The tool head of our manipulator hangs its whole load on one short vertical shaft. Datum is the underside of the head's foot plate; depths count downward. The plate has a 30 mm hole on the axis and six M6 threads on a 64 circle. Two taper roller bearings of 35 bore have their inner rings' outer faces at 22 and 98. They slide on, and a lock nut M35 x 1.5, sitting from 108 to 119, sets their preload through a spacer ring that fills 98 to 108. A lip seal runs on 45 diameter between 12 and 20. A brake disc with an 88 hole surrounds the shaft from 6 to 12, and the hub below it begins at 12; neither turns with the head. One 8 mm cable and two tubes, 6 and 4 mm, go up through the middle side by side.

Moment: 0.33 kN m in use, 0.65 if the tool is caught. We make 40 a year.

The lines set the bore: side by side they need 19 mm, so it is 22. With the 35 mm bearings that leaves 3,540 mm³ against bending, which gives 93 MPa in use and 184 with a caught tool. Hardened and tempered 42CrMo4 takes both.

At the top a flange, 84 across and 11 thick, turns inside the disc's 88 hole with 2 mm all round and stays 1 mm above the hub. A 29.9 spigot, 4 high, centres it in the foot plate. Six countersunk M6 go in from below, since there is no room for heads that stand out.

Below the flange a 45 land carries the seal and ends at 22, where its shoulder stops the upper bearing. The rest is ground to 34.98, so that the rings slide, and ends at 120, just past the nut. The nut's thread is cut there and drawn plain. The bore's lower edge, where the cable turns in, is chamfered to spare it.

The inside corner at 22, where the seat meets the shoulder, has a radius of 0.8, which the bearing's 1 mm corner clears. The bending is greatest there, and a wheel can't grind a sharp corner. With the radius the stress peaks at about 2.6 times the plain figures, 242 MPa in use and 478 with a caught tool; this steel yields at 650.

The part in FreeCAD (millimetres):

```python
"""Wrist shaft."""

import math
import FreeCAD as App
import Part
from FreeCAD import Vector

WRIST_BEARING_BORE = 35
WRIST_SEAL = (45, 62, 8)
PLAY = 0.05
LEAD_IN = 1
CONE_PLAY = 0.02
WRIST_CONES = (104, 180)
WRIST_BORE = 22
WRIST_FILLET = 0.8  # where the seat meets its shoulder; the bearing's corner is 1
WRIST_FLANGE_D, WRIST_FLANGE_T, WRIST_BOLT_R, WRIST_PILOT, WRIST_PILOT_L, WRIST_SHAFT_END = 84, 11, 32, 30, 4, 82
FOOT_Z = 202
CLEAR = {3: 3.4, 4: 4.5, 5: 5.5, 6: 6.6, 8: 9, 10: 11, 12: 13.5}
SUNK_HEAD = 2.24  # ISO 10642, in diameters


def sunk(at, m, depth):
    """Cutters for countersunk screws, with the heads at the given points and the holes going up."""
    d, sink = CLEAR[m], SUNK_HEAD * m
    tools = []
    for p in at:
        hole = Part.makeCylinder(d / 2, depth, p)
        head = Part.makeCone(sink / 2, d / 2, (sink - d) / 2, p)
        tools += [hole, head]
    return tools


def around(r, count, z, start=0):
    return [Vector(r * math.cos(math.radians(start + 360 * k / count)), r * math.sin(math.radians(start + 360 * k / count)), z) for k in range(count)]


def broken(profile, *which, by=LEAD_IN):
    """The profile with a chamfer at the corners of those numbers."""
    out = []
    for k, p in enumerate(profile):
        for q in (profile[k - 1], profile[(k + 1) % len(profile)]) if k in which else (None,):
            out.append(tuple(a + (b - a) * by / math.dist(p, q) for a, b in zip(p, q)) if q else p)
    return out


WRIST_SEAT = (WRIST_BEARING_BORE - CONE_PLAY) / 2
WRIST_SHAFT = broken([(WRIST_BORE / 2, WRIST_SHAFT_END - FOOT_Z), (WRIST_SEAT, WRIST_SHAFT_END - FOOT_Z), (WRIST_SEAT, WRIST_CONES[1] - FOOT_Z), (WRIST_SEAL[0] / 2, WRIST_CONES[1] - FOOT_Z), (WRIST_SEAL[0] / 2, -WRIST_FLANGE_T),
                      (WRIST_FLANGE_D / 2, -WRIST_FLANGE_T), (WRIST_FLANGE_D / 2, 0), (WRIST_PILOT / 2 - PLAY, 0), (WRIST_PILOT / 2 - PLAY, WRIST_PILOT_L), (WRIST_BORE / 2, WRIST_PILOT_L)], 0, 1, 3, 5, 6, 8)
WRIST_BOLTS = around(WRIST_BOLT_R, 6, -WRIST_FLANGE_T)

half = Part.Face(Part.makePolygon([Vector(x, 0, z) for x, z in WRIST_SHAFT + WRIST_SHAFT[:1]]))
shaft = half.revolve(Vector(0, 0, 0), Vector(0, 0, 1), 360)

seat_corner = [e for e in shaft.Edges
               if isinstance(e.Curve, Part.Circle)
               and abs(e.Curve.Radius - WRIST_SEAT) < 1e-4
               and abs(e.Curve.Center.z - (WRIST_CONES[1] - FOOT_Z)) < 1e-4]
shaft = shaft.makeFillet(WRIST_FILLET, seat_corner)

for tool in sunk(WRIST_BOLTS, 6, WRIST_FLANGE_T):
    shaft = shaft.cut(tool)

result = shaft
Part.show(result)
```
